On each side of a grapple's head, two oil port blocks stick out from a vertical steel plate, and bricks and beams knock them from below. Design the tray that shields them. Each grapple has two, so 200 a year.

Measure from the plate's outer face, with heights from the head's base and y to the rear from the turning axis. The blocks are centred at y = 40 and y = 135, at height 113. They reach 42 mm out, and their lowest corners are at height 94. They are welded to the plate all round with a fillet of 6 mm throat, which takes up 8.5 mm of the plate beside them. Hoses leave upward, leaning back and outward; their end fittings reach 65 mm from the plate. The blocks are in place before the tray goes on. The hoses must stay free to lift out at the top, rain must not collect, and one pattern should serve both sides.

A strip folded into a shallow trough does this with two bends and no tooling of its own. I use 6 mm S235: it folds easily, welds to the plate, and a dent in it does no harm.

The tray is 74 mm deep from the plate, 9 mm beyond the hose fittings, so a beam sliding up the side meets the tray first. Its floor has its upper face at height 81, 13 mm under the blocks' lowest corners. The welds round the blocks ask for that: they reach 8.5 mm. A floor 8 mm higher would pass only 5 mm under the corners, so the tray's edge would meet the welds and stand about 4 mm off the plate. The rear bend counts too. With its corner at y = 149 it would pass 9.5 mm from the rear block, and the 1 mm left beside the weld is too little for a hand-laid bead and a folded strip. With the corner at y = 154 the smallest gap to a block is 12.7 mm, 4 mm clear of the weld. At front and rear the ends rise at about 59 and 63 degrees to above height 130. They turn a beam aside instead of catching it, and shield the blocks endwise.

The top stays open for the hoses, and the outer side is open too, so water and dirt run out. Both bends have a 14 mm inside radius. The section is constant across the width, so the same piece fits left and right.

CAD program (OpenSCAD, mm):

```openscad
// Hose tray. x is the brief's y, to the rear; y is the height above the head's base; z is the depth, from the plate's outer face.

$fn = 96;

tray_t = 6;
tray_bend = 14;
tray_w = 74;
tray_line = [[-22, 137], [14, 78], [154, 78], [183, 134]];  // floor and rear bend stay clear of the welds round the blocks

function polar(radius, angle, about = [0, 0]) = about + radius * [cos(angle), sin(angle)];

function bearing(a, b) = atan2(b[1] - a[1], b[0] - a[0]);

function reversed(points) = [for (i = [len(points) - 1 : -1 : 0]) points[i]];

// One face of a folded sheet: side is -90 for the right of the line, 90 for the left; r is its radius at the bends.
function sheet_face(line, thickness, radius, side, r) =
    let (
        last = len(line) - 1,
        ways = [for (k = [0 : last - 1]) bearing(line[k], line[k + 1])]
    )
    [
        polar(thickness / 2, ways[0] + side, line[0]),
        for (k = [1 : last - 1])
            let (
                before = ways[k - 1],
                turn = ways[k] - before,
                centre = polar((radius + thickness / 2) / cos(turn / 2), before + turn / 2 + 90, line[k]),
                steps = ceil($fn * turn / 360)
            )
            for (i = [0 : steps]) polar(r, before - 90 + turn * i / steps, centre),
        polar(thickness / 2, ways[last - 1] + side, line[last])
    ];

// The section of a sheet folded along a centre line, with that inside radius; every bend turns left.
module folded(line, thickness, radius) {
    right = sheet_face(line, thickness, radius, -90, radius + thickness);
    left = sheet_face(line, thickness, radius, 90, radius);
    polygon(concat(right, reversed(left)));
}

module tray() {
    linear_extrude(height = tray_w)
        folded(tray_line, tray_t, tray_bend);
}

tray();
```
